- Drives a gripper's rod both ways in a 25 mm bore, at up to 8 bar on either face.
- Datum: the piston's axis.
- Room: 21.8 mm between the cylinder's floor and cover, of which 13.95 mm is travel. Air enters at the side, close to the floor.
- Rod above: 8 mm across, with an M4 thread in its end for a screw from below.
- Below: a ring magnet 20 x 14 x 2 mm on a flanged carrier. The flange is 0.7 mm thick and lands on the floor; the screw's head sits in the carrier.
- Above, round the rod: a coil spring, 19.2 mm outside, 16.2 mm inside, pressing with up to 61 N.
- Seals and guide in stock: O-rings 22 x 1.5 and 8 x 1 mm, guide strip 2.5 x 1.55 mm.
- Greased, dry air; 600 a year.

Travel leaves 7.85 mm for piston and carrier together, so the piston is 7 mm thick, and magnet, rod end and spring are sunk into it. It is turned from 6061-T6 and anodised.

The rim is 24.6 mm across, so only the guide strip and the O-ring touch the bore. The O-ring's groove is 1.3 mm from the bore, which squeezes the 1.5 mm cord by 0.2 mm. Below the strip the skirt shrinks to 23.6 mm and lets air in under the piston.

The rod enters a seat 3.1 mm deep and bears on its floor with its whole end. Its small O-ring seals at the side, so it takes none of that area.

The spring sits in a turned ring pocket, 14.8 to 19.8 mm across and 3.6 mm deep. The magnet's recess, 2.5 mm deep, comes up from below and leaves a 0.9 mm floor between the two. The pocket keeps 1.3 mm to the O-ring's groove.

CAD program (CadQuery, mm):

```python
"""Piston. Origin: middle of the underside."""

import cadquery as cq

EDGE, THREAD_LEAD = 0.3, 0.2  # edge break and lead-in chamfers
CLEARANCE_DRILL = {2.5: 2.7, 3: 3.2, 4: 4.3, 5: 5.5}
PISTON_D, PISTON_T, PISTON_LAND = 24.6, 7, 0.8  # only its guide ring and its O-ring touch the bore
PISTON_SKIRT_D, PISTON_GROOVE_D = 23.6, 22.4  # the skirt lets the air under the piston
STRIP_GROOVE_D, STRIP_GROOVE_W = 21.9, 2.5  # for a guide strip 2.5 x 1.55
O_GROOVE_W = 2
ROD_SEAT, ROD_RING_GROOVE_D, ROD_RING_GROOVE_W = 3.1, 9.6, 1.3  # sealed at its side, the rod bears with its whole end
MAGNET_OD = 20
MAGNET_T = 2
MAGNET_PLAY = 0.2
CARRIER_PILOT = 0.3
POCKET_ID = 14.8
POCKET_OD = 19.8
PISTON_POCKET = 3.6
ROD_D = 8
ROD_THREAD = 4
MAGNET_SEAT_D, MAGNET_SEAT = MAGNET_OD + MAGNET_PLAY, CARRIER_PILOT + MAGNET_T + MAGNET_PLAY
PISTON_GROOVE_H = 2 * PISTON_LAND + STRIP_GROOVE_W

rim, skirt, strip, groove = PISTON_D / 2, PISTON_SKIRT_D / 2, STRIP_GROOVE_D / 2, PISTON_GROOVE_D / 2
strip_top, groove_top = PISTON_LAND + STRIP_GROOVE_W, PISTON_GROOVE_H + O_GROOVE_W
land = (ROD_SEAT - ROD_RING_GROOVE_W) / 2

piston = (
    cq.Workplane("XZ")
    .polyline([(0, 0), (skirt - EDGE, 0), (skirt, EDGE), (skirt, PISTON_LAND), (strip, PISTON_LAND), (strip, strip_top), (rim, strip_top),
               (rim, PISTON_GROOVE_H), (groove, PISTON_GROOVE_H), (groove, groove_top), (rim, groove_top),
               (rim, PISTON_T - EDGE), (rim - EDGE, PISTON_T), (0, PISTON_T)])
    .close()
    .revolve(360, (0, 0, 0), (0, 1, 0))
)

# the rod's seat with its O-ring groove, and the spring's seat
piston = (
    piston.faces(">Z").workplane(origin=(0, 0, PISTON_T))
    .cboreHole(CLEARANCE_DRILL[ROD_THREAD], ROD_D, ROD_SEAT)
    .faces(">Z").edges(cq.selectors.RadiusNthSelector(0)).chamfer(EDGE)
)
ring_groove = (
    cq.Workplane("XY", origin=(0, 0, PISTON_T - ROD_SEAT + land))
    .circle(ROD_RING_GROOVE_D / 2)
    .extrude(ROD_RING_GROOVE_W)
)
pocket = (
    cq.Workplane("XY", origin=(0, 0, PISTON_T - PISTON_POCKET))
    .circle(POCKET_OD / 2)
    .circle(POCKET_ID / 2)
    .extrude(PISTON_POCKET)
)
piston = piston.cut(ring_groove).cut(pocket)

# recess for the magnet and its carrier
magnet_seat = cq.Workplane("XY").circle(MAGNET_SEAT_D / 2).extrude(MAGNET_SEAT)
piston = (
    piston.cut(magnet_seat)
    .faces("<Z").edges(cq.selectors.RadiusNthSelector(0)).chamfer(THREAD_LEAD)
)

result = piston
```
